- This hook carries the load of a chain hoist, 1,996 kg or 19.6 kN, and turns freely under it. It must bear four times that before breaking.
- Datum: the lowest point of the seat for heights, which go up along the shank's axis; distances toward the mouth start from that axis.
- Slings: seat 47 mm across. A 30 mm bar must pass the open latch.
- Chain block: underside at 96 mm, bore 25.5 mm. The chain pulls on it at 219 mm, on the shank's axis. Inside, a thrust bearing of 25 mm bore lies from 107 to 118 mm.
- On the bearing sits an M24 × 2 nut, 29 mm high, locked by a 5 mm cross pin at 141 mm.
- Latch: a channel 16 mm wide inside, on a 4 mm rivet at 89 mm, 21 mm toward the mouth. Its spring, 4.3 mm long, sits mid-rivet. Shut, the latch rests against the hook's point at 25 mm, 34 mm out.
- Dust, splashing water.
- 3,000 a year.

A hook that fails drops the load, so it is drop-forged, with the grain following the bend, from 42CrMo4, quenched and tempered.

Under full load, the shank is thinnest in the 21 mm relief below its thread: 19.6 kN / 346 mm² = 57 MPa. The seat's lowest point lies 7 mm from the shank's axis, toward the mouth, so the load also bends the relief. The load's line, from the chain's pull at 219 mm to the middle of the seat, passes 3.3 mm from the relief's centre: 19.6 kN × 3.3 mm / 909 mm³ = 71 MPa. Together that is 128 MPa, or 510 MPa at four times the load; the steel bears at least 900 MPa.

The bow is bent as well as pulled. Its section is about 44 mm deep where the load's lever is longest, 45 mm from the middle of the seat to that of the section. Taken as a straight 44 × 30 mm ellipse, it bears about 175 MPa. The curve adds to that at the inner edge, so that side is thicker. The breaking load is to be tested.

The 24.95 mm journal turns in bearing and block. The neck's shoulder stops 1 mm below the block, so it doesn't rub. The pin's hole lies high in the thread, where little load is left.

A lug 15.2 mm wide fits between the latch's cheeks, with a 5 mm slot for the spring.

CAD program (CadQuery, mm):

```python
"""Bottom hook."""

from math import cos, pi, radians, sin, tan, tanh
import cadquery as cq

FORGE_DRAFT = 6
THREADS = {3: (0.5, 2.5), 4: (0.7, 3.3), 5: (0.8, 4.2), 6: (1, 5), 8: (1.25, 6.8), 10: (1.5, 8.5), 14: (2, 12), 16: (1.5, 14.5), 24: (2, 22)}  # pitch, tap drill
HOOK_DEPTH, NECK_D, HOOK_BEAD = 40, 29, 0.7  # so much of the wedge is the step from the bead along the inner edge to the flank
SHANK_THREAD = 24
SHANK_RELIEF = (21, 5)
SHANK_PIN_D = 5
NUT_PIN = 23
HOOK_ROWS = [((-14.5, 86), (14.5, 90), NECK_D, 0), ((-14, 74), (16, 83), 28.5, 0), ((-9, 61), (23, 79), 28, 0.05),
             ((0, 50), (36, 73), 28, 0.15), ((9.5, 41.5), (49, 60), 29, 0.25), ((15, 33), (58, 42), 29.5, 0.3),
             ((17, 24), (60.5, 22), 30, 0.3), ((15.5, 14.5), (57, 0), 30.5, 0.3), ((10.5, 6.5), (45, -20), 31, 0.3),
             ((4, 2), (24, -35), 31, 0.3), ((-4, 0), (0, -HOOK_DEPTH), 31, 0.3), ((-12.5, 0.5), (-22, -36), 30, 0.3),
             ((-20.5, 4), (-40, -25), 28.5, 0.25), ((-27, 11), (-52, -10), 26, 0.2), ((-33, 22), (-58, 9), 22, 0.15),
             ((-41, 35), (-60, 29), 17, 0.05), ((-50, 47), (-63, 44), 12, 0), ((-54, 51.5), (-63, 49), 9, 0),
             ((-57.5, 53.5), (-61.5, 52.5), 4, 0)]
LATCH_PIVOT = (-21, 89)
LATCH_W = 19
LATCH_EAR, LUG_W, LUG_SLOT, LUG_HOLE = 5.5, 15.2, 5, 4.2
HOLDER_BOTTOM = 96
THRUST_AT = 107
THRUST = (25, 42, 11)
HOOK_NUT_H = 29
HOOK_NUT_AT = THRUST_AT + THRUST[2]


def faired(rows):
    """Rows of sizes, with one more between each two on the cubic through their neighbours."""
    return [rows[0], *[row for four in zip([rows[0], *rows], rows, rows[1:], [*rows[2:], rows[-1]])
                       for row in ([(9 * (b + c) - a - d) / 16 for a, b, c, d in zip(*four)], four[2])]]


def hook_forging(shoulder):
    def section(inner_x, inner_z, outer_x, outer_z, thickness, wedge):
        """A pear, with its bead at the inner edge, whose ends rise by their draft to the parting line."""
        a, b = cq.Vector(inner_x, 0, inner_z), cq.Vector(outer_x, 0, outer_z)
        points = []
        for turn in (2 * pi * k / 24 for k in range(24)):
            full = 1 + (0.03 + 0.25 * wedge) * sin(2 * turn) ** 2
            along, side = cos(turn) * full * (1 - 0.13 * abs(sin(turn))), sin(turn) * full
            swell = 1 + wedge * HOOK_BEAD * tanh(6 * (along - 0.1))
            points.append((a + b) * 0.5 + (a - b) * (along / 2)
                          + cq.Vector(0, thickness / 2 * side * swell / (1 + wedge / 3), 0))
        return cq.Wire.assembleEdges([cq.Edge.makeSpline(points, periodic=True, parameters=list(range(25)))])

    neck = [((-NECK_D / 2, z), (NECK_D / 2, z), NECK_D, 0) for z in range(158, 97, -10)]
    rows = faired([(*inner, *outer, *sizes) for inner, outer, *sizes in neck + HOOK_ROWS])
    hook = cq.Workplane(obj=cq.Solid.makeLoft([section(*row) for row in rows]))
    above = cq.Workplane("XY", origin=(0, 0, shoulder)).rect(2 * NECK_D, 2 * NECK_D).extrude(80)

    # lug for the latch
    lug = (
        cq.Workplane("XZ", origin=(LATCH_PIVOT[0] + 6.5, 0, LATCH_PIVOT[1]))
        .slot2D(24, 2 * LATCH_EAR)
        .extrude(LUG_W / 2, taper=FORGE_DRAFT)
        .faces("<Y").edges().fillet(1.5)
    )
    return hook.cut(above).union(lug).union(lug.mirror("XZ", (0, 0, 0)))


def bottom_shank(shoulder):
    """The turned shank, with the rounded DIN 76 relief and the chamfer of its thread."""
    journal = (THRUST[0] - 0.05) / 2
    relief_d, relief_l = SHANK_RELIEF
    relief = relief_d / 2
    depth = (SHANK_THREAD - relief_d) / 2
    rounding = THREADS[SHANK_THREAD][0] / 2
    end = HOOK_NUT_AT + HOOK_NUT_H
    return (
        cq.Workplane("XZ")
        .moveTo(0, shoulder - 1)
        .lineTo(SHANK_THREAD / 2, shoulder - 1)
        .lineTo(NECK_D / 2 - 0.5, shoulder)
        .lineTo(journal + 1, shoulder)
        .tangentArcPoint((journal, shoulder + 1), relative=False)
        .lineTo(journal, HOOK_NUT_AT)
        .lineTo(relief + rounding, HOOK_NUT_AT)
        .tangentArcPoint((relief, HOOK_NUT_AT + rounding), relative=False)
        .lineTo(relief, HOOK_NUT_AT + relief_l - depth / tan(radians(30)))
        .lineTo(SHANK_THREAD / 2, HOOK_NUT_AT + relief_l)
        .lineTo(SHANK_THREAD / 2, end - depth)
        .lineTo(relief, end)
        .lineTo(0, end)
        .close()
        .revolve(360, (0, 0, 0), (0, 1, 0))
    )


shoulder = HOLDER_BOTTOM - 1
pin_at = HOOK_NUT_AT + NUT_PIN

pin_hole = cq.Workplane("YZ", origin=(0, 0, pin_at)).circle(SHANK_PIN_D / 2).extrude(13, both=True)
latch_slot = (
    cq.Workplane("XZ")
    .moveTo(-30, LATCH_PIVOT[1] - 7)
    .lineTo(-NECK_D / 2 - 0.5, LATCH_PIVOT[1] - 7)
    .lineTo(-NECK_D / 2 - 0.5, LATCH_PIVOT[1] + 7)
    .lineTo(-30, LATCH_PIVOT[1] + 7)
    .close()
    .extrude(LUG_SLOT / 2, both=True)
)
pivot_hole = (
    cq.Workplane("XZ", origin=(LATCH_PIVOT[0], 0, LATCH_PIVOT[1]))
    .circle(LUG_HOLE / 2)
    .extrude(LATCH_W / 2, both=True)
)

result = (
    hook_forging(shoulder)
    .union(bottom_shank(shoulder))
    .cut(pin_hole)
    .cut(latch_slot)
    .cut(pivot_hole)
)
```
